- Holds a flat camera mast upright on the top deck of a small robot.
- Datum: the front deck hole; distances in mm.
- Deck: two M3 holes, one behind the other, 9 apart; the deck ends 6 ahead of the front one. The deck is brittle plastic, so a knock should pull on its screws with less than 100 N each.
- Mast: a strip 15 wide and 3 thick that stands on the deck with its flat side facing sideways and leans forward by 15 degrees. Its bearing face is 20 to the left of the deck holes. Two M3 holes on its centre line are 11 and 24 above the deck; the lower one is level with the front deck hole, fore and aft.
- A circuit board begins 15 behind the front hole; a moving arm passes more than 20 ahead of it.
- A knock of 5 N sideways at the mast's top, 286 up.
- One a year.

Two flat faces at a right angle are what stock angle already offers. A length of 30 x 30 x 3 mm aluminium is sawn off, drilled in both legs and painted; nothing needs bending.

The knock gives 5 N x 286 mm = 1,430 N mm at the bend. Over the 28 mm length that is 34 MPa, far below what 6063-T6 bears. I make it as long as the room allows: 14 mm behind the front hole, 1 mm short of the circuit board, and 14 mm ahead. The front 8 mm overhang the deck's edge; counting only the 20 mm that bear on the deck, the stress is 48 MPa, still far below the limit.

The deck holes lie 20 mm from the upright face, which leaves 10 mm to the toe. In the worse direction the foot tips over that toe and pulls each screw with about 72 N, inside the deck's limit.

In the upright leg, the upper hole sits 3.5 mm further forward than the lower one. The two bolts therefore set the mast's 15 degree lean, and no fitter has to set it by eye. The play of M3 bolts in 3.4 mm holes leaves it about 3 degrees either way at worst.

The model, in OpenSCAD:

```openscad
/*
Mast foot.

Forward is -x and left is -y. The origin lies on the deck in the mast's bearing face, 20 to the left of the front deck hole.
MAST_X and ANGLE_X are places on the robot; only their difference counts here.
*/

$fn = 96;
eps = 0.01;

M3_CLEAR = 3.4;
MAST_X = -22;
MAST_LEAN = 15;
MAST_KINK = 234;
MAST_RETURN = 10;
MAST_BOLTS = [11, 24];
ANGLE_X = -25;
ANGLE_SIZE = 30;
ANGLE_T = 3;
ANGLE_LENGTH = 28;
ANGLE_HOLES = [for (x = [0, 9]) [x, 20]];

// How far the mast's centre line stands ahead of its foot.
function mast_lead(height) =
    min(height, MAST_KINK) * tan(MAST_LEAN) - max(height - MAST_KINK, 0) * tan(MAST_RETURN);

MAST_HOLES = [for (h = MAST_BOLTS) [mast_lead(h), h]];
UPRIGHT_HOLES = [for (p = MAST_HOLES) [MAST_X - ANGLE_X - p[0], p[1]]];

// Round holes along z, between two heights.
module rounds(d, z, spots = [[0, 0]]) {
    for (p = spots)
        translate([p[0], p[1], min(z) - eps])
            cylinder(d = d, h = abs(z[1] - z[0]) + 2 * eps);
}

// Round holes along y, at spots in x and z.
module cross_rounds(d, y, spots = [[0, 0]]) {
    for (p = spots)
        translate([p[0], (y[0] + y[1]) / 2, p[1]])
            rotate([90, 0, 0])
                cylinder(d = d, h = abs(y[1] - y[0]) + 2 * eps, center = true);
}

module foot() {
    difference() {
        rotate([90, 0, 90])
            linear_extrude(ANGLE_LENGTH, center = true) {
                square([ANGLE_SIZE, ANGLE_T]);
                square([ANGLE_T, ANGLE_SIZE]);
            }
        rounds(M3_CLEAR, [0, ANGLE_T], ANGLE_HOLES);
        cross_rounds(M3_CLEAR, [0, ANGLE_T], UPRIGHT_HOLES);
    }
}

foot();
```
